The robot's upper arm has a cast cover on each side, and coolant spray must stay out (IP65). One gasket should serve both sides, turned over for the second: 800 a year.

The outline starts from two circles, of radius 69 mm at the datum and 57 mm at 440 mm above it. A hollow arc of radius 1,050 mm joins them at the front, and a bulging arc of radius 2,300 mm at the back. The cover's wall is 4 mm thick and the arm's rim 5.5 mm wide, both measured inward from this outline.

Eleven M4 screws pass through, all 5.5 mm inside the outline: one at the very bottom, and one on each edge at heights of 14, 102, 198, 294 and 399 mm. Both castings have a boss at least 11.5 mm across at each screw, with two exceptions: on one side of the arm a recess, 119 mm across and centred on the datum, cuts into the bosses of the bottom screw and of the front screw at 14 mm. There the arm's face ends 4 mm inward of the screw's centre. Steel rings, 6 mm across and 1 mm high, surround the screws and set the gap between the faces to 1 mm. The covers come off for service, so the gasket should stay in one piece when handled.

The rings fix the gap at 1 mm, so the gasket's free thickness sets its squeeze. I choose 1.5 mm closed-cell foam: it is pressed down by a third, fills the roughness of the faces and doesn't soak up coolant.

The band follows the rim. It starts 0.3 mm outside the outline, so that a slightly shifted cover still seals to its edge, and ends 4.5 mm inside, just past the cover's wall. That makes it 4.8 mm wide.

A screw eye would break open at such a band's inner edge: it could not hold its ring, nor stop coolant that creeps in along the screw. At each screw the inner edge therefore swells round the boss, leaving 3.1 mm of foam on both sides of the eye. At the two screws beside the arm's recess, the arm's face ends 4 mm from the screw's centre and the ring takes up 3 mm of that, so only 1 mm of the inner foam is squeezed; the rest overhangs. Outside the ring, 2.5 mm is squeezed. The inner 1 mm is the seal's narrowest place, and a spray test must show whether it stops coolant that creeps in along the screw. If it doesn't, these two screws need sealant under their heads. The eyes are 5.4 mm across, smaller than the 6 mm rings. They grip the rings, which stay in place while the cover is off, and close tightly round them.

A steel-rule die cuts outline, opening and all eleven eyes in one stroke. It costs little, and the same die serves both sides.

The part in build123d (millimetres):

```python
"""Arm gasket. It lies flat, with the datum at the origin: x points to the arm's front, and y is the height."""

import math
from collections import namedtuple
from build123d import *

ARM_LENGTH = 440
GASKET = 1.5
GASKET_OVER = 0.3
GASKET_WEB = 3.1
EYE = {3: 4, 4: 5.4}
ARM_LOW_R, ARM_TOP_R, ARM_FRONT_R, ARM_BACK_R = 69, 57, 1050, 2300
ARM_SCREW_ROWS, ARM_SCREW_EDGE = (14, 102, 198, 294, 399), 5.5
Cover = namedtuple("Cover", "height edge wall screw seat notch draft", defaults=(2,))
ARM_COVER = Cover(16, 15, 4, 4, 5, 8)
CUT = Mode.SUBTRACT


def discs(d, points=((0, 0),)):
    with BuildSketch() as outline:
        with Locations(*[p[:2] for p in points]):
            Circle(d / 2)
    return outline.sketch


def layer(sketch, z0, z1, mode=Mode.ADD, taper=0, plane=Plane.XY):
    """Extrudes a sketch between two heights over a plane."""
    return extrude(plane.offset(z0) * sketch, z1 - z0, dir=plane.z_dir, taper=taper, mode=mode)


def gasket(outline, opening, screws, d=4):
    with BuildPart() as sheet:
        layer(outline, 0, GASKET)
        layer(opening, 0, GASKET, CUT)
        layer(discs(EYE[d], screws), 0, GASKET, CUT)
    return sheet.part


def arc_centre(low, top, side):
    """The point that lies so far from the centres of the lower and the upper circle."""
    z = (low ** 2 - top ** 2 + ARM_LENGTH ** 2) / (2 * ARM_LENGTH)
    return Vector(side * math.sqrt(low ** 2 - z ** 2), z)


FRONT_CENTRE = arc_centre(ARM_FRONT_R + ARM_LOW_R, ARM_FRONT_R + ARM_TOP_R, 1)
BACK_CENTRE = arc_centre(ARM_BACK_R - ARM_LOW_R, ARM_BACK_R - ARM_TOP_R, 1)
ARM_SCREWS = [(c.X - math.sqrt(r ** 2 - (z - c.Y) ** 2), z) for c, r in ((FRONT_CENTRE, ARM_FRONT_R + ARM_SCREW_EDGE), (BACK_CENTRE, ARM_BACK_R - ARM_SCREW_EDGE))
              for z in ARM_SCREW_ROWS] + [(0, ARM_SCREW_EDGE - ARM_LOW_R)]


def arm_outline(inset=0):
    low, top = Vector(0, 0), Vector(0, ARM_LENGTH)
    ends = ((low, ARM_LOW_R - inset), (top, ARM_TOP_R - inset))
    front = [c + (FRONT_CENTRE - c).normalized() * r for c, r in ends]
    back = [c - (BACK_CENTRE - c).normalized() * r for c, r in ends]
    with BuildSketch() as outline:
        with BuildLine():
            ThreePointArc(back[0], (0, inset - ARM_LOW_R), front[0])
            RadiusArc(front[0], front[1], ARM_FRONT_R + inset)
            ThreePointArc(front[1], (0, ARM_LENGTH + ARM_TOP_R - inset), back[1])
            RadiusArc(back[1], back[0], inset - ARM_BACK_R)
        make_face()
    return outline.sketch


def scalloped(outline, screws, boss_d, blend=3):
    """The room inside a rim that has a boss at each screw."""
    with BuildSketch() as room:
        add(outline)
        add(discs(boss_d, screws), mode=CUT)
        fillet([v for v in room.vertices() if any(abs(math.dist((v.X, v.Y), p) - boss_d / 2) < 0.01 for p in screws) and outline.wire().distance_to(v) < 0.01], blend)
    return room.sketch


def cover_gasket(size, outline, screws):
    return gasket(outline(-GASKET_OVER), scalloped(outline(size.wall + 0.5), screws, EYE[size.screw] + 2 * GASKET_WEB, 1), screws, size.screw)


BELT_COVER = (ARM_COVER, arm_outline, ARM_SCREWS)

result = cover_gasket(*BELT_COVER)
```
